Each arm joins one motor to a quadcopter's body. Datum: the motor's axis, with x pointing outward along the arm; mm.

- The motor stands on top, on four M4 screws on a 30 mm circle, at 45 degrees to x. A key must reach the screw in its shaft's end from below.
- Two body plates grip the arm over 8 mm of height, from x = -205 inward. M3 screws pass through at (-222.7, 0) and (-246.0, 5.5).
- The opposite arm begins at the line through (-261.1, 31.3) and (-276.9, 13.8).
- Keep a 7 mm key passage free at (-280.8, -13.3).
- Three 2.8 mm leads run side by side along the top.
- The rotor lifts with up to 50 N.
- Four to a craft, two of them mirrored: 6,000 a year.
- A spare must sell for USD 10 or less.

The price of a spare settles the material: phenolic laminate, routed from 8 mm sheet to fill the space between the plates. Carbon-epoxy would be far stiffer but would not sell at USD 10.

The arm tapers with its bending moment, from 18.6 mm wide behind the motor to 28 mm near the plates, then flares under them. The highest stress is 50 x 188 / (28 x 8² / 6) = 31 MPa, which the laminate bears. The weak side is stiffness: at about 8 GPa the motor rises some 17 mm at full lift, so flight under load needs testing.

Both faces are alike, and the screw holes are chamfered on both. Turned over, the same piece becomes its mirror image, so one outline covers all 6,000.

A 10 mm hole on the motor's axis passes the key. The root ends in three straight cuts, of which one meets the opposite arm and one clears the key passage.

CAD program (build123d, mm):

```python
"""Arm."""

import math
from build123d import *

ARM_T = 8
MOTOR_X, MOTOR_Y, ARM_ANGLE = 215, 213, 42
M3_CLEAR = 3.2
M4_CLEAR = 4.2
LEAD_IN = 0.3
INNER_POST = (28.5, 52.5)
ARM_NUT = (49.5, 64)
ARM_TIP, ARM_NECK, ARM_FLARE, ARM_ROOT = (30, 0, 4), (-27, 9.3, 20), (-188, 14, 60), (-250, 21.3, 10)
ARM_PAD = [(11.5, 15.8, 4), (0, 13.5, 12), (-12.5, 15.8, 5)]
ROOT_END = [(0.1, 61.5, 1), (0.1, 38, 2), (23, 23, 2), (37.5, 23, 2)]  # in frame coordinates: left and right roots butt together
MOTOR_PCD, SHAFT_HOLE = 30, 10  # standard motor foot, 4 x M4 on 30


def outline(corners):
    """A face from (x, y, corner radius)."""
    with BuildSketch(mode=Mode.PRIVATE) as sketch:
        with BuildLine():
            FilletPolyline(*[c[:2] for c in corners], radius=[c[2] for c in corners], close=True)
        make_face()
    face = sketch.face()
    return face if face.normal_at().Z > 0 else -face


def flipped(corners, sx=1, sy=1):
    return [(sx * x, sy * y, r) for x, y, r in corners]


def polar(radius, angle):
    return radius * math.cos(math.radians(angle)), radius * math.sin(math.radians(angle))


def on_arm(x, y):
    """A point of the frame, in the rear left arm's own coordinates."""
    v = Vector(x - MOTOR_X, y - MOTOR_Y).rotate(Axis.Z, -ARM_ANGLE)
    return v.X, v.Y


MOTOR_HOLES = [polar(MOTOR_PCD / 2, 45 + 90 * k) for k in range(4)]


def mouths(builder, *diameters):
    """The full circles of these diameters among a part's edges."""
    return [e for e in builder.edges().filter_by(GeomType.CIRCLE) if e.is_closed and any(math.isclose(2 * e.radius, d) for d in diameters)]


side = ARM_PAD + [ARM_NECK, ARM_FLARE]
root = [(*on_arm(x, y), r) for x, y, r in ROOT_END]
with BuildPart() as arm:
    extrude(outline([ARM_TIP] + side + [ARM_ROOT] + root + flipped(side, sy=-1)[::-1]), ARM_T)
    with Locations(on_arm(*INNER_POST), on_arm(*ARM_NUT)):
        Hole(M3_CLEAR / 2)
    with Locations(*MOTOR_HOLES):
        Hole(M4_CLEAR / 2)
    Hole(SHAFT_HOLE / 2)
    chamfer(mouths(arm, M3_CLEAR, M4_CLEAR), LEAD_IN)

result = arm.part
```
